Two adjusting screws in a leg prosthesis must stay where the fitter leaves them, through years of steps, and still turn with a 4 mm key. Each has a 3 mm blind hole drilled in from its thread, square to its axis. Its floor is given where the full width ends; the 118° drill point goes deeper. I want one small insert that suits both.

Distances from the screw's axis:
- M10 x 1: hole floor at 2.75 mm, outside of the thread at 5 mm, crests of the mating thread at 4.5 mm.
- M18 x 1: hole floor at 6.87 mm, outside at 9 mm, crests of the mating thread at 8.5 mm.

It must stay in its hole when the screw is taken out, and must not harm the threads. Two a leg, 800 a year.

The insert has to be softer than both threads and spring back, so that they press into it and drag each time the screw is turned. PA6 does that, and a plug this small is quickly turned from rod.

Length is the real choice. Pushed home, the plug's 2.6 mm inner end sinks 0.2 / tan 59° = 0.12 mm into the drill point. At 2 mm the end face then stands 4.63 mm from the axis of the M10 screw and 8.75 mm from that of the M18. The mating crests bite 0.13 and 0.25 mm into its middle, and 0.39 and 0.38 mm into its rim at the sides, where the thread curves away. The plug's rim stays 0.11 mm below the outside of the M10 thread, so the screw still starts by hand.

The diameter is 3.1 mm in a 3 mm hole, which holds it without glue. The inner end tapers to 2.6 mm over 0.4 mm, so it can be pushed in straight.

CAD program (CadQuery, mm):

```python
"""Locking plug. Its inner end is at z = 0; z points outward, away from the screw's axis."""

import cadquery as cq

PLUG_D, PLUG_FIT, PLUG_L = 3, 3.1, 2  # a nylon plug in the thread keeps the stop screw and the spring adjuster where they are set
PLUG = [(PLUG_D - 0.4, 0), (PLUG_FIT, 0.4), (PLUG_FIT, PLUG_L)]
SIDE = "XZ"  # sketches of the side view; its normal points to -y


def turned(profile):
    """Half the section of a turned profile, closed along the axis."""
    points = [(d / 2, z) for d, z in profile]
    points = [(0, points[0][1])] + points + [(0, points[-1][1])]
    return cq.Workplane(SIDE).polyline(points).close()


plug = turned(PLUG).revolve(360, (0, 0, 0), (0, 1, 0))

result = plug
```
